- Function: support the lower thrust bearing of a valve's stem nut and centre the drive on its yoke.
- Zero is the yoke plate's upper face. The plate is 12 mm thick with a 48 mm hole.
- A housing stands on the plate round this part: bore 61 mm, inside height 38.3 mm.
- Inside that height, above this part, go two thrust bearings (40 × 60 × 13 mm, ball track 50 mm across) with an 8 mm collar between them. The stack needs 0.3 mm of end float.
- The nut's journal, 39.9 mm, turns inside this part. It carries an O-ring at height 0 that needs a smooth bore of 40 mm.
- Downward thrust up to 17 kN. Greased inside, slurry splashes below.
- 600 a year.

The stack fixes the disc's thickness: 38.3 less two bearings of 13, the 8 mm collar and 0.3 mm of float leaves 4 mm. Four millimetres is enough because the ball track, 50 mm across, lies just outside the plate's 48 mm hole. The thrust goes almost straight down, at 15 MPa on the plate, so mild steel S235 will do.

The disc is 60.9 mm across and centres the housing's 61 mm bore. Below it, a 47.5 mm spigot, 10 mm long, drops into the plate. One part thus lines up housing, nut and plate.

The 40 mm bore runs through disc and spigot, which gives the O-ring a full-width running face at height 0. A small cone at the top leads the ring in without cutting it.

It is turned, bored and parted from tube, then faced. The bore and the whole disc are masked when it is painted: the rim has only 0.05 mm a side in the housing, too little for a coat of paint, and paint on the disc's faces would eat into the end float.

The part in FreeCAD (millimetres):

```python
"""Bearing seat. z counts from the top plate's upper face."""

import FreeCAD as App
import Part
from FreeCAD import Vector

BASE_D, BASE_T, SPIGOT_D, SPIGOT_L = 60.9, 4, 47.5, 10  # the bearing seat closes the housing and centres it in the top plate
O_LEAD_IN = 0.8
BEARING_BORE = 40


def turned(points):
    """A solid of revolution about z, from its half section as (radius, z)."""
    outline = Part.makePolygon([Vector(r, 0, z) for r, z in points + points[:1]])
    return Part.Face(outline).revolve(Vector(0, 0, 0), Vector(0, 0, 1), 360)


guide, base, spigot = BEARING_BORE / 2, BASE_D / 2, SPIGOT_D / 2

result = turned([(guide, -SPIGOT_L), (spigot - 0.5, -SPIGOT_L), (spigot, 0.5 - SPIGOT_L), (spigot, 0), (base, 0), (base, BASE_T),
               (guide + O_LEAD_IN / 2, BASE_T), (guide, BASE_T - O_LEAD_IN)])
Part.show(result)
```
